Design the body of a two-sided flat bicycle pedal, 300,000 a year. It carries the shoe and turns on two ball bearings.

Datum: x = 0 at its crank-side face on the spindle's axis, minus outward.

- Bearing cups, 20.4 mm across, 6.6 mm high, outer bottom radius 3.17 mm: seats at x = -10 and -77.5, each cup opening toward the nearer end of the body. The balls carry at x = -6.9 and -80.6.
- Spindle: 10.95 mm shank; an 18.8 mm collar enters 3 mm.
- Dust cap: 23 mm rim seated at x = -91.4; its 21 mm bead needs a 20.6 mm mouth. It is prised out.
- Reflectors front and rear, 47 x 11 mm, centred at x = -48, backs 44.3 mm from the axis. Snap pegs, 4.4 x 3 mm, sit 13.5 mm either side, 2.4 mm above centre in front and below behind, through a 4.56 mm wall.

Tread at least 80 x 90 mm, gripping when wet; height at most 36 mm. Load: 1,500 N at x = -48. Keep it light.

Mass and volume point to one moulding, in polypropylene with 30% glass. Two decks, the lower being the upper turned half round the axis, are joined by a barrel about 20 mm wide and 21 mm high. Under 1,500 N the barrel sees 27 N m on some 950 mm³, about 29 MPa.

The mould halves form treads and windows, two end slides the bore and pockets, two side slides the reflector seats. The bore therefore narrows from both ends to 11.8 mm at the middle, and four flutes core out the barrel's corners.

The cup seats are 20.3 mm, 0.1 mm tight, with eight ribs that are 0.4 mm tight in case the seat is moulded large. The cap's rim sits in a recess with a 4 mm pry notch. The peg holes narrow inward by 5 degrees a side, which guides the pegs in.

Moulded studs 3 mm high, wedge teeth and pimples give the grip. Over them the body is 32 mm high.

CAD program (build123d, mm):

```python
"""Body."""

from math import radians, sqrt, tan
from build123d import *

LENGTH, WIDTH = 93, 100
END_BOW_R, CRANK_CORNER_R, OUTER_CORNER_R, EDGE_R = 200, 10, 6, 1.5
MID_X = -48  # middle of the tread and the reflectors
TREAD_Z, TREAD_R = 11.8, 480  # the tread is hollow along the spindle
FACET, FACET_ANGLE = 10, 35  # the narrow rail's corner by the crank is bevelled
DRAFT, SLIDE_DRAFT = 1, 0.6
WINDOW_X, WINDOW_L, WINDOW_SLANT, WINDOW_R = -46, 73.5, 15, 5
HOUSING_Y, HOUSING_R = 10.5, 8  # the edge by the barrel of the narrow rail's window, and its outer corner
BOSS_X, BOSS_L, BOSS_DS = -73, 7.5, (18.8, 28)  # a cone keeps a full wall behind the outer cup
WIDE_RAIL_Y, NARROW_RAIL_Y = 31, 38
BARREL_Y, BARREL_Z, BARREL_R, BLEND_R = 10.2, 10.6, 6.5, 1.2
GAP = 16.6  # between the decks, at MID_X
WINDOW_FLOOR = 0.1 - GAP / 2  # each deck's windows run down to the other deck, but beside the barrel only to its middle
POCKET_Y, POCKET_W, POCKET_H, POCKET_R, POCKET_DEPTH = 18.3, 10.4, 17.2, 5.5, 20
RIB_Y, WALL_IN, WALL_OUT = 27.5, 39.6, 45.5
WALL_END_X, WALL_BEVEL, POST_X0, POST_X1 = -81, 4, -24, -16
CORING_Y, CORING_W, CORING_H, CORING_DEPTH = 45.5, 4.4, 17.8, 6.5
CORE_REACH = 20  # how far the cores stand out of the body
STUD_PITCH, STUD_YS, STUD_D, STUD_H = 22.5, (-42, 44), 4.4, 3
OVAL_L, OVAL_W, OVAL_Y, OVAL_FLOOR = 12, 7.6, 41, 7.6
TOOTH_DX, TOOTH_Y, TOOTH_PITCH, TOOTH_BASE, TOOTH_TOP = 37.7, 3.7, 7.7, (4.3, 6.4), (2.8, 3)
PIMPLE_PITCH, PIMPLE_D, PIMPLE_TIP_D, PIMPLE_H, PIMPLE_MARGIN = 2.75, 1.4, 0.8, 1.1, 2.5
FIELD_X, FIELD_DX, FIELD_SLANT = -44.5, 31.5, 40  # where the pimples spread on to the end members
MARK_DX, MARK_YS, MARK_D, MARK_DEPTH = 39, (-23.5, 21), 5, 0.25  # ejector marks
INSERT_AT, INSERT_D = (-5.5, -11), 6  # the face of the mould's date insert
SEAM_H, SEAM_DEPTH = 18, 0.25  # the slide's face leaves two seams across the crank end
GATE_W, GATE_H = 5, 1.8  # a flat pad for the gate on the lower deck's far edge
MOUTH_D = 20.6
BORE_D = 11.8  # at MID_X; its ends are the flat shoulders that the cups seat on
FLUTE_W, FLUTE_R, FLUTE_ANGLE = 4.4, 9, 57  # four flutes core out the barrel's corners
VOID_D, VOID_Y, VOID_Z, VOID_XS = 2.8, 10, 9.7, (-10, -80)  # blind holes keep the housings' corners from sinking
RACE_R = 1.7
CUP_D = 20.4
CUP_T = 1.47
CUP_H = 6.6
SEAT_D, CRUSH_RIBS, CRUSH_D, CUP_GRIP = CUP_D - 0.1, 8, 1.2, 0.4  # the seat is 0.1 tight, and its ribs keep the grip when it is moulded large
INNER_SEAT_X, OUTER_SEAT_X = -10, -77.5
CAP_D = 23
PRY_W, PRY_DEPTH = 4, 1  # a screwdriver gets under the rim here
CAP_X = -LENGTH + 1.6  # the rim is sunk flush
LENS_L = 47
LENS_W = 11
LENS_Y = 45.4
PLATE_T = 1.1
FIT = 0.15
PEG_PITCH, PEG_OFFSET, PEG_L, PEG_W = 27, 2.4, 4.4, 3
HOLE_DRAFT = 5  # the peg holes narrow to the pegs' size at the wall's inner face
PEG_NECK = LENS_Y - PLATE_T - WALL_IN - PEG_PITCH / 2 * tan(radians(SLIDE_DRAFT))
HALF_TURN = Rot(180, 0, 0)
ON_BASE = (Align.CENTER, Align.CENTER, Align.MIN)


def tread_z(x):
    return TREAD_Z + TREAD_R - sqrt(TREAD_R**2 - (x - MID_X) ** 2)


STUDS = [(MID_X + (i - 1.5) * STUD_PITCH, y) for i in range(4) for y in STUD_YS]
OVALS = [(MID_X + i * STUD_PITCH, OVAL_Y) for i in (-1, 0, 1)]
GRIP_Z = tread_z(STUDS[-1][0]) + STUD_H  # the tops of the end studs and the teeth


def outline():
    with BuildSketch() as plan:
        Rectangle(LENGTH + 1, WIDTH, align=(Align.MAX, Align.CENTER))
        with Locations((END_BOW_R - LENGTH, 0)):
            Circle(END_BOW_R, mode=Mode.INTERSECT)
        fillet(plan.vertices().filter_by(lambda v: v.X < MID_X and abs(v.Y) > RIB_Y), OUTER_CORNER_R)
        fillet(plan.vertices().group_by(Axis.X)[-1], CRANK_CORNER_R)
    return plan.sketch


def window(y0, y1):
    """A window that narrows from y0 down to y1."""
    wide = WINDOW_L / 2
    narrow = wide - (y0 - y1) * tan(radians(WINDOW_SLANT))
    with BuildSketch() as opening:
        with Locations((WINDOW_X, 0)):
            Polygon((-wide, y0), (-narrow, y1), (narrow, y1), (wide, y0), align=None)
        outer, *corners = opening.vertices().filter_by(lambda v: v.Y > 0 or y0 < 0).sort_by(Axis.X)
        fillet(corners, WINDOW_R)
        fillet(opening.vertices().sort_by_distance(outer)[0], HOUSING_R if y0 < 0 else WINDOW_R)
    return opening.sketch


def pimple_spots():
    """A diagonal grid over both rails, clear of edges, studs and ovals."""
    with BuildSketch() as field:
        for side, rail_y in ((1, WIDE_RAIL_Y), (-1, NARROW_RAIL_Y)):
            y = rail_y + PIMPLE_D * 0.7
            corner_y = y - (LENGTH / 2 - FIELD_DX) * tan(radians(FIELD_SLANT))
            half = [(FIELD_DX, y), (LENGTH / 2, corner_y), (LENGTH / 2, WIDTH)]
            points = [(FIELD_X + dx, side * v) for dx, v in half + [(-dx, v) for dx, v in half[::-1]]]
            Polygon(*points[::side], align=None)
        add(offset(outline(), -PIMPLE_MARGIN, mode=Mode.PRIVATE), mode=Mode.INTERSECT)
        add(offset(window(WIDE_RAIL_Y, 0), PIMPLE_D, mode=Mode.PRIVATE), mode=Mode.SUBTRACT)
        with Locations(STUDS):
            Circle(STUD_D / 2 + PIMPLE_D * 0.7, mode=Mode.SUBTRACT)
        with Locations(OVALS):
            SlotOverall(OVAL_L + PIMPLE_D * 1.4, OVAL_W + PIMPLE_D * 1.4, mode=Mode.SUBTRACT)
        with Locations((0, -WIDTH / 2)):
            RegularPolygon(FACET + PIMPLE_MARGIN, 4, mode=Mode.SUBTRACT)
    step, faces = PIMPLE_PITCH / 2, field.faces()
    grid = [(MID_X + i * step, (j + 0.5) * step) for i in range(-35, 35) for j in range(-36, 36) if (i + j) % 2]
    return [(x, y, tread_z(x)) for x, y in grid if any(f.is_inside((x, y)) for f in faces)]


def end_core(way):
    """The room cored out from the crank end (way 1) or the outer end (-1): open corners, pockets and bore."""
    face_x, seat_x, void_x = (0, INNER_SEAT_X, VOID_XS[0]) if way > 0 else (-LENGTH, OUTER_SEAT_X, VOID_XS[1])
    out_x, lean = face_x + way * CORE_REACH, tan(radians(SLIDE_DRAFT))

    def draw_out(x):
        extrude(amount=abs(out_x - x), taper=-SLIDE_DRAFT)

    def across(x):
        return Plane((x, 0, 0), x_dir=(0, 1, 0), z_dir=(way, 0, 0))

    with BuildPart() as core:
        # the gap between the decks, from the rib outward, less the side wall
        with BuildSketch(across(MID_X)):
            with Locations((RIB_Y, 0)):
                Rectangle(WIDTH / 2 + 5 - RIB_Y, GAP, align=(Align.MIN, Align.CENTER))
        draw_out(MID_X)
        heel, toe = (POST_X1, POST_X1) if way > 0 else (WALL_END_X + WALL_BEVEL, WALL_END_X)
        wall = [(MID_X, WALL_IN), (heel, WALL_IN + abs(heel - MID_X) * lean), (toe, WALL_OUT - 1.5), (toe, WIDTH), (MID_X, WIDTH)]
        with BuildSketch():
            Polygon(*wall[::way], align=None)
        extrude(amount=GAP, both=True, mode=Mode.SUBTRACT)
        # the pocket beside the housing, the hollow in the post, the face between the seams, the blind holes
        with BuildSketch(across(face_x - way * POCKET_DEPTH)) as pocket:
            with Locations((POCKET_Y, 0)):
                Rectangle(POCKET_W, POCKET_H)
            fillet(pocket.vertices().group_by(Axis.X)[0], POCKET_R)
        draw_out(face_x - way * POCKET_DEPTH)
        if way > 0:
            with BuildSketch(across(POST_X1 - CORING_DEPTH)):
                with Locations((CORING_Y, 0)):
                    Rectangle(CORING_W, CORING_H)
            draw_out(POST_X1 - CORING_DEPTH)
            with BuildSketch(across(-SEAM_DEPTH)):
                Rectangle(WIDTH / 2, SEAM_H, align=(Align.MIN, Align.CENTER))
            draw_out(-SEAM_DEPTH)
        with BuildSketch(across(void_x)):
            with Locations((VOID_Y, VOID_Z), (VOID_Y, -VOID_Z)):
                Circle(VOID_D / 2)
        draw_out(void_x)
        mirror(about=Plane.XZ)
        # the mouth, the cup's ribbed seat, the fluted bore, and the recess for the cap with its pry notch
        seat_r, corner = SEAT_D / 2, RACE_R + CUP_T + (SEAT_D - CUP_D) / 2
        seat, out = abs(seat_x - MID_X), abs(out_x - MID_X)
        with BuildSketch(Plane((MID_X, 0, 0), x_dir=(way, 0, 0), z_dir=(0, 0, way))) as bore:
            Polygon((0, 0), (out, 0), (out, MOUTH_D / 2), (seat + CUP_H + 0.4, MOUTH_D / 2), (seat + CUP_H, seat_r),
                    (seat, seat_r), (seat, BORE_D / 2 + seat * lean), (0, BORE_D / 2), align=None)
            fillet(bore.vertices().sort_by_distance((seat, seat_r))[0], corner)
        revolve(axis=Axis.X)
        with BuildSketch(across(seat_x)):
            with PolarLocations((CUP_D - CUP_GRIP + CRUSH_D) / 2, CRUSH_RIBS, 180 / CRUSH_RIBS):
                Circle(CRUSH_D / 2)
        extrude(amount=CUP_H, mode=Mode.SUBTRACT)
        with BuildSketch(across(MID_X)):
            for angle in (FLUTE_ANGLE, -FLUTE_ANGLE):
                SlotOverall(2 * FLUTE_R, FLUTE_W, rotation=angle)
        extrude(amount=seat + corner, taper=-SLIDE_DRAFT)
        if way < 0:
            with BuildSketch(across(CAP_X)):
                Circle(CAP_D / 2 + FIT)
            draw_out(CAP_X)
            with BuildSketch(across(CAP_X + PRY_DEPTH)):
                Rectangle(POCKET_Y, PRY_W, align=(Align.MIN, Align.CENTER))
            draw_out(CAP_X + PRY_DEPTH)
    return core.part


def side_core():
    """The room cored out from the +y side: the recess between the decks, the reflector's seat and its peg holes."""
    def along(y):
        return Plane((MID_X, y, 0), x_dir=(1, 0, 0), z_dir=(0, 1, 0))

    with BuildPart() as core:
        with BuildSketch(along(WALL_OUT)):
            with Locations(((WALL_END_X + POST_X0) / 2 - MID_X, 0)):
                Rectangle(POST_X0 - WALL_END_X, GAP + 0.4)
        extrude(amount=WIDTH / 2 + CORE_REACH - WALL_OUT, taper=-DRAFT)
        with BuildSketch(along(LENS_Y - PLATE_T)):
            Rectangle(LENS_L + 2 * FIT, LENS_W + 2 * FIT)
        extrude(amount=WALL_OUT - LENS_Y + PLATE_T, taper=-DRAFT)
        with BuildSketch(along(LENS_Y - PLATE_T - PEG_NECK)) as throats:
            with Locations((-PEG_PITCH / 2, -PEG_OFFSET), (PEG_PITCH / 2, -PEG_OFFSET)):
                Rectangle(PEG_L, PEG_W + FIT)
        extrude(amount=PEG_NECK, taper=-HOLE_DRAFT)
        extrude(throats.sketch, amount=-0.5)
    return core.part


def window_core():
    """The room cored out from above: both windows, and the blended recess over the barrel."""
    depth = GRIP_Z - WINDOW_FLOOR
    with BuildPart() as core:
        extrude(Pos(Z=WINDOW_FLOOR) * window(WIDE_RAIL_Y, -BARREL_Y - 2 * BLEND_R), amount=depth, taper=-DRAFT)
        with BuildSketch(Plane.YZ) as barrel:
            with Locations((0, WINDOW_FLOOR)):
                Trapezoid(2 * BARREL_Y, BARREL_Z - WINDOW_FLOOR, 90 - DRAFT, align=(Align.CENTER, Align.MIN))
            fillet(barrel.vertices().group_by(Axis.Y)[-1], BARREL_R)
        extrude(amount=-LENGTH, mode=Mode.SUBTRACT)
        fillet(core.faces().filter_by_position(Axis.Z, BARREL_Z - 0.1, BARREL_Z + 0.1).edges() - core.edges().filter_by(Axis.X), BLEND_R)
        extrude(Pos(Z=WINDOW_FLOOR) * window(-HOUSING_Y, -NARROW_RAIL_Y), amount=depth, taper=-DRAFT)
        Box(LENGTH, 2 * POCKET_Y, GAP, align=(Align.MAX, Align.CENTER, Align.MAX), mode=Mode.SUBTRACT)
        with Locations(Location((BOSS_X, 0, 0), (0, -90, 0))):
            Cone(BOSS_DS[0] / 2, BOSS_DS[1] / 2, BOSS_L, align=ON_BASE, mode=Mode.SUBTRACT)
    return core.part


with BuildPart() as deck:
    extrude(outline(), amount=GRIP_Z, taper=DRAFT)
    with Locations(Location((MID_X, 0, TREAD_Z + TREAD_R), (90, 0, 0))):
        Cylinder(TREAD_R, 2 * WIDTH, mode=Mode.SUBTRACT)
    fillet(deck.faces().sort_by(Axis.Z)[-1].edges(), EDGE_R)
    facet = Location((-FACET / 2, (FACET - WIDTH) / 2, tread_z(-FACET / 2))) * Rot(0, 0, 45) * Rot(FACET_ANGLE, 0, 0)
    split(bisect_by=Plane(facet), keep=Keep.BOTTOM)
    with BuildSketch(Plane.XY.offset(OVAL_FLOOR)):
        with Locations(OVALS):
            SlotOverall(OVAL_L, OVAL_W)
    extrude(amount=GRIP_Z, taper=-DRAFT, mode=Mode.SUBTRACT)

with BuildPart() as stud:
    Cone(STUD_D / 2 + 0.1, STUD_D / 2 - 0.5, STUD_H + 0.5, align=(Align.CENTER, Align.CENTER, Align.MAX))
    fillet(stud.edges().sort_by(Axis.Z)[-1], 0.5)
with BuildPart() as tooth:
    with BuildSketch(Plane.XY.offset(tread_z(WINDOW_X - TOOTH_DX) - 0.6)):
        Rectangle(*TOOTH_BASE)
    with BuildSketch(Plane.XY.offset(GRIP_Z)):
        Rectangle(*TOOTH_TOP)
    loft()
pimple = Pos(Z=PIMPLE_H / 2 - 0.15) * Cone(PIMPLE_D / 2, PIMPLE_TIP_D / 2, PIMPLE_H + 0.3)
grips = [Pos(x, y, tread_z(x) + STUD_H) * stud.part for x, y in STUDS]
grips += [Location((WINDOW_X + side * TOOTH_DX, TOOTH_Y, 0), -side * WINDOW_SLANT) * Pos(Y=i * TOOTH_PITCH) * tooth.part
          for side in (-1, 1) for i in (-1, 0, 1)]
grips += [Pos(spot) * pimple for spot in pimple_spots()]

with BuildPart() as body:
    add([deck.part, HALF_TURN * deck.part])
    with Locations((MID_X, WIDTH / 2, -GAP / 2)):
        Box(GATE_W, 1, GATE_H, align=(Align.CENTER, Align.MAX, Align.MAX))
    for core in (window_core(), HALF_TURN * window_core(), end_core(1), end_core(-1), side_core(), HALF_TURN * side_core()):
        add(core, mode=Mode.SUBTRACT)
    marks = [(x, y, tread_z(x) - MARK_DEPTH) for x in (WINDOW_X - MARK_DX, WINDOW_X + MARK_DX) for y in MARK_YS]
    with Locations(marks):
        Cylinder(MARK_D / 2, 1, align=ON_BASE, mode=Mode.SUBTRACT)
    with Locations((*INSERT_AT, tread_z(INSERT_AT[0]) - MARK_DEPTH - 0.1)):
        Cylinder(INSERT_D / 2, 1, align=ON_BASE, mode=Mode.SUBTRACT)
    add(grips + [HALF_TURN * grip for grip in grips])

result = body.part
```
